Five lines run side by side up the inside of a robot's upper arm, on a flat metal deck. At two places a clamp must hold them, so that the moving loops at both ends of the arm don't drag them along. Design the gripping piece between clamp and lines.

- Line centres across the deck, from the clamp's middle: air tube, 6 in diameter, at -19.5; power cable, 10, at -9.5; signal cable, 6, at 0.5; encoder cable, 9, at 10; air tube, 6, at 19.5. All rest on the deck.
- A flat steel bar, 10 wide, closes down to 12 above the deck. It rests on two spacers, 8 in diameter, with centres at -29 and 29.
- The air tubes carry 6 bar and must stay open.
- The lines are laid before the clamp closes.
- The arm swings at up to 350 degrees a second; the air inside may carry oil mist.

Two go into each robot, which makes 800 a year.

One flat bar has to hold lines of 6, 9 and 10 mm equally well, so the difference in height must come from the pad. I cut a separate slot for each line, open toward the deck, so that the pad can be pressed down over lines that are already laid.

Each slot is 0.8 narrower and 0.8 lower than its line. The bar takes another 0.4 in height, so each line and the rubber above it must give 1.2 together. That rubber is 7.2 thick over the small tubes and only 3.2 over the power cable, so the tubes are pressed less hard than the thick cable, and not flattened. The slots' tops are rounded to spread the pressure. Between neighbouring slots 2.8 mm of rubber remains, and 2.9 at the ends, so no rib is much weaker than the rest.

The pad is 50 wide, which fills the space between the spacers, and 12.4 high, so that the bar squeezes it by 0.4. Nitrile stands the oil mist. The profile is constant, so a water jet cuts it from 10 mm sheet, as deep as the bar is wide. A steel-rule die would bow the ribs, which are much thinner than the sheet, and dish their sides. Whether the tubes keep their full flow should be checked on the first arm.

The part in build123d (millimetres):

```python
"""Arm pad."""

import math
from functools import cache
from build123d import *

CUT = Mode.SUBTRACT


def rounded_box(u0, u1, v0, v1, radius):
    """An outline is a list of (u, v, radius), anticlockwise, with a band laid round; a negative radius is a hollow."""
    return [(u1 - radius, v0 + radius, radius), (u1 - radius, v1 - radius, radius), (u0 + radius, v1 - radius, radius), (u0 + radius, v0 + radius, radius)]


CLAMP_SPAN, CLAMP_BAR, CLAMP_SPACER, PAD_GRIP = 58, (68, 10, 2), (4.5, 8), 0.8  # harness clamps: a bar on two spacers squeezes a rubber pad on to the lines
BUNDLE = {"air 1": (6, -12.5, -2), "power": (10, -4.5, -3.5), "user": (6, 0.8, 2.6), "encoder": (9, 5.1, -4), "air 2": (6, 12.7, -3.5),
          "J1 encoder": (5, -13, 3.8), "J1 power": (7, -7, 4.8), "earth": (2.5, 3.4, 6.6), "J2 power": (7, 7.6, 3.8), "J2 encoder": (5, 13.7, 2.3)}
ARM_ROW = {"air 1": -19.5, "power": -9.5, "user": 0.5, "encoder": 10, "air 2": 19.5}  # side by side in the upper arm
ARM_CLAMP_RISE = 12


def band(circles, inset=0):
    """The face inside an outline."""
    circles = [(Vector(u, v), r - inset) for u, v, r in circles]
    if len(circles) == 1:
        return Face(Wire.make_circle(circles[0][1], Plane(circles[0][0])))
    runs = []
    for (a, ra), (b, rb) in zip(circles, circles[1:] + circles[:1]):
        turn = math.atan2(b.Y - a.Y, b.X - a.X) - math.acos((ra - rb) / (b - a).length)
        out = Vector(math.cos(turn), math.sin(turn))
        runs.append((a + out * ra, b + out * rb))
    edges = []
    for (start, end), (following, _) in zip(runs, runs[1:] + runs[:1]):
        edges += [Edge.make_line(start, end), Edge.make_tangent_arc(end, end - start, following)]
    return Face(Wire(edges))


def clamp_pad(rise, openings):
    """It stands on y = 0, and is cut 0.4 higher than the bar leaves room for; an opening is (middle, width, bottom, top)."""
    half = (CLAMP_SPAN - CLAMP_SPACER[1]) / 2
    with BuildPart() as pad:
        with BuildSketch():
            add(band(rounded_box(-half, half, 0, rise + 0.4, 1)))
            for middle, wide, low, high in openings:
                add(band(rounded_box(middle - wide / 2, middle + wide / 2, low, high, min(0.45 * wide, 6))), mode=CUT)
        extrude(amount=CLAMP_BAR[1])
    return pad.part


@cache
def make_arm_pad():
    return clamp_pad(ARM_CLAMP_RISE, [(x, BUNDLE[name][0] - PAD_GRIP, -10, BUNDLE[name][0] - PAD_GRIP) for name, x in ARM_ROW.items()])


result = make_arm_pad()
```
